An airspeed probe stands on a short mast on a drone's shoulder. The mast is split down its middle so that the probe and its hoses can be laid in; this is the port half.

- Datum: middle of the foot, on the split plane; X to port, Y aft, Z up.
- The body's skin rises 20° toward port.
- Probe: axis at Z 41, shank 7 mm across and 19.5 mm long, entering from Y -17. It is glued into the other half.
- Two 2 mm stubs point down from the shank at Y -6.5 and -0.5, ending at Z 31.5. Each takes a silicone hose of 3 mm outside and 1.5 mm bore, which must not slip off.
- The other half has 1.7 mm pilot holes at Y 6, Z 8, 20 and 32, for 2.2 mm screws.
- A 6 mm rail inside the roof has its top at Z -6. The hoses go down through a notch in its starboard edge, which runs from Y -8.5 to 1.5 and reaches X 1.8. Screws of 2.2 × 13 mm come up through it at X 3.5, Y ±11.5.
- Worst load: 18 N pressing down on the probe's tip, at Y -89.
- Outdoors; 500 a year.

Bores, a tilted foot and a rounded pod in one small piece would make a costly mould, so I sinter it in PA12.

The mast is a blade 22 mm long and 9 mm wide over both halves, with rounded edges for the air. It flares into a foot tilted 20° to sit on the shoulder. Below, a root passes through the roof and stands on the rail. The load on the probe's tip makes 18 N × 89 mm = 1.6 N m, which the root screws, 23 mm apart, take as 70 N at most. Their pilot holes are 7.7 mm deep for the 7 mm of screw that reaches them.

The hose channels are 3.4 mm wide up to Z 31.5 and 3 mm above. A hose stretched over its stub is fatter there, so closing the halves clamps it.

The three joining screws sit behind the hoses. Their heads are sunk 2.4 mm in this half, which has clearance holes.

The model, in CadQuery:

```python
"""Mast port half. The pitot mast parts down its middle; the origin is the middle of its foot."""

import cadquery as cq

TAPPING_PILOT = 1.7  # for 2.2 mm screws that cut their own thread
SINTER_PLAY = 0.2
ROOF_Z = 76
HARD_POINT = (14, 14, 6)
MAST_AT, MAST_TILT = (-43, 224, 88), 20  # middle of the foot, which follows the shoulder
MAST_BLADE, MAST_FOOT, MAST_FLARE, PROBE_Z = (9, 22), (15, 33, 2.2), 2, 41
POD_D, POD_Y, POD_CHIN = 10, (-17, 6), 7
MAST_SCREWS, MAST_SINK = [(6, 8), (6, 20), (6, 32)], 2.4
HOSE_Y, HOSE_D = (-6.5, -0.5), 3  # static and total pressure, in 3 x 1.5 silicone, which the mast's halves clamp on the stubs
MAST_ROOT, ROOT_SCREWS, ROOT_PILOT = (-3.2, 6.5, -15, 15), [(3.5, -11.5), (3.5, 11.5)], 7.7  # the root is screwed down on the rail from inside
SHANK_D = 7
SHANK_LENGTH = 19.5
STUB_TUBE = 8
STUB_SEAT = 2
RAIL_TOP = ROOF_Z + HARD_POINT[2]
STUB_Z = PROBE_Z - SHANK_D / 2 + STUB_SEAT - STUB_TUBE


def mast_root(play=0.0):
    """The mast's root in plan, about the middle of its foot."""
    x0, x1, y0, y1 = MAST_ROOT
    return (
        cq.Sketch()
        .push([((x0 + x1) / 2, (y0 + y1) / 2)])
        .rect(x1 - x0 + 2 * play, y1 - y0 + 2 * play)
        .reset()
        .vertices()
        .fillet(2 + play)
    )


foot = cq.Plane(cq.Location((0, 0, 0), (0, 1, 0), -MAST_TILT))
root = MAST_AT[2] - RAIL_TOP
above_foot = cq.Workplane(foot).box(100, 100, 100, centered=(True, True, False))

# blade and foot, with a flare between them
part = (
    cq.Workplane("XY", origin=(0, 0, -3))
    .placeSketch(cq.Sketch().rect(*MAST_BLADE).vertices().fillet(3.5))
    .extrude(PROBE_Z + 3)
    .intersect(above_foot)
)
part = part.union(
    cq.Workplane(foot)
    .placeSketch(cq.Sketch().rect(*MAST_FOOT[:2]).vertices().fillet(2))
    .extrude(MAST_FOOT[2], taper=20)
)
top = next(f for f in part.faces(cq.selectors.ParallelDirSelector(foot.zDir)).vals() if f.innerWires())
part = part.newObject(top.innerWires()[0].Edges()).fillet(MAST_FLARE)

# pod and its chin
pod = (
    cq.Workplane("XY", origin=(0, 0, PROBE_Z))
    .moveTo(0, POD_Y[0])
    .lineTo(POD_D / 2 - 0.5, POD_Y[0])
    .lineTo(POD_D / 2, POD_Y[0] + 0.5)
    .lineTo(POD_D / 2, POD_Y[1])
    .threePointArc(
        (POD_D / 2 * 0.5**0.5, POD_Y[1] + POD_D / 2 * 0.5**0.5),
        (0, POD_Y[1] + POD_D / 2),
    )
    .close()
    .revolve(360, (0, 0, 0), (0, 1, 0))
)
chin = (
    cq.Workplane("XY", origin=(0, POD_Y[0], PROBE_Z - POD_CHIN))
    .box(MAST_BLADE[0] - 0.2, -POD_Y[0] - MAST_BLADE[1] / 4, POD_CHIN, centered=(True, False, False))
    .edges("|Y")
    .fillet(1)
)
part = part.union(pod).union(chin)

# root, up to the underside of the foot
part = part.union(
    cq.Workplane("XY", origin=(0, 0, -root))
    .placeSketch(mast_root())
    .extrude(root + 10)
    .cut(above_foot)
    .faces("<Z")
    .chamfer(0.4)
)

# probe shank, hoses and root screws
part = part.cut(
    cq.Workplane("XZ", origin=(0, POD_Y[0], PROBE_Z))
    .circle(SHANK_D / 2 + SINTER_PLAY)
    .extrude(-SHANK_LENGTH - 0.5)
)
base = cq.Workplane("XY", origin=(0, 0, -root))
hoses = [(0, y) for y in HOSE_Y]
part = (
    part.cut(base.pushPoints(hoses).circle(HOSE_D / 2).extrude(root + PROBE_Z))
    .cut(base.pushPoints(hoses).circle(HOSE_D / 2 + SINTER_PLAY).extrude(root + STUB_Z))
    .cut(base.pushPoints(ROOT_SCREWS).circle(TAPPING_PILOT / 2).extrude(ROOT_PILOT))
)

# the half on +x
part = part.intersect(cq.Workplane("XY").box(50, 100, 200, centered=(False, True, True)))

# mast screws, whose heads also sink through the flare
part = part.cut(
    cq.Workplane("YZ").pushPoints(MAST_SCREWS).circle(1.3).extrude(MAST_BLADE[0] / 2, both=True)
).cut(
    cq.Workplane("YZ", origin=(MAST_BLADE[0] / 2 - MAST_SINK, 0, 0))
    .pushPoints(MAST_SCREWS)
    .circle(2.3)
    .extrude(MAST_SINK + MAST_BLADE[0])
)

result = part
```
